This is the replaceable lining of a DN50 wafer butterfly valve for water at up to 16 bar and 70 °C; we need 3,000 a year. All sizes are from the disc's centre. The iron body has a 63 mm bore, 43 mm long, with a recess 74 mm across and 4 mm deep in each face, and the pipe flanges close onto those faces. The disc is 53.9 mm across with a 1.8 mm rim, and turns a quarter turn on a vertical stem. Its 20 mm hub ends flat at 24.4 mm above and below the centre. The stem is 13.95 mm thick above the disc and 10.95 mm below. The lining must seal against the disc all round, at the stem holes and against both pipe flanges.

One rubber ring can do all three sealing jobs if it wraps the body's faces. EPDM stands hot water, and it is soft enough to fold into the recesses. The lips fill the 74 mm recesses and stand 1.2 mm proud of each face, so the flanges squeeze them as gaskets. The outside is 63.3 mm, 0.3 mm over the body's bore, so the ring sits tight.

The bore is moulded at 52.6 mm and the tight fit closes it by about 0.3 mm, which gives the disc's rim about 0.8 mm of squeeze on the radius. A round bore can't seal on flat hub ends, so there is a 24 mm flat at each stem hole, moulded 23.6 mm from the centre; the tight fit moves it in by about 0.15 mm, so the hub presses about 0.95 mm into it. The holes are 13.4 and 10.4 mm and grip the stem as a second barrier. The ring is moulded, and the parting line has to stay off the band where the disc seals.

CAD program (CadQuery, mm):

```python
"""Seat."""

import cadquery as cq

FACE = 43
SEAT_BORE, SEAT_D, LIP_D, LIP_DEPTH, SEAT_PROUD = 52.6, 63, 74, 4, 1.2
SEAT_TIGHT = 0.3  # the seat is moulded larger than its bore
HUB_D = 20
HUB_END = 24.4
SQUEEZE = 0.8
STEM_D = 14
FOOT_D = 11


def post(d, length, z=0):
    """A round boss or pocket along Z, d across."""
    return cq.Workplane("XY", origin=(0, 0, z)).circle(d / 2).extrude(length)


face, flat = FACE / 2 + SEAT_PROUD, HUB_END - SQUEEZE
half = [(SEAT_BORE, face - 1), (SEAT_BORE + 2, face), (LIP_D - 2, face), (LIP_D, FACE / 2),
        (LIP_D, FACE / 2 - LIP_DEPTH), (SEAT_D + SEAT_TIGHT, FACE / 2 - LIP_DEPTH)]
rows = [*half, *[(d, -y) for d, y in half[::-1]]]
part = (
    cq.Workplane("XY")
    .polyline([(d / 2, y) for d, y in rows])
    .close()
    .revolve(360, (0, 0, 0), (0, 1, 0))
)
for s, stem in ((-1, FOOT_D), (1, STEM_D)):  # flats that seal on the hub's ends, and holes that grip the stem
    part = part.union(post(HUB_D + 4, s * 4, s * flat))
    part = part.cut(post(stem - 0.6, s * LIP_D / 2))

result = part
```
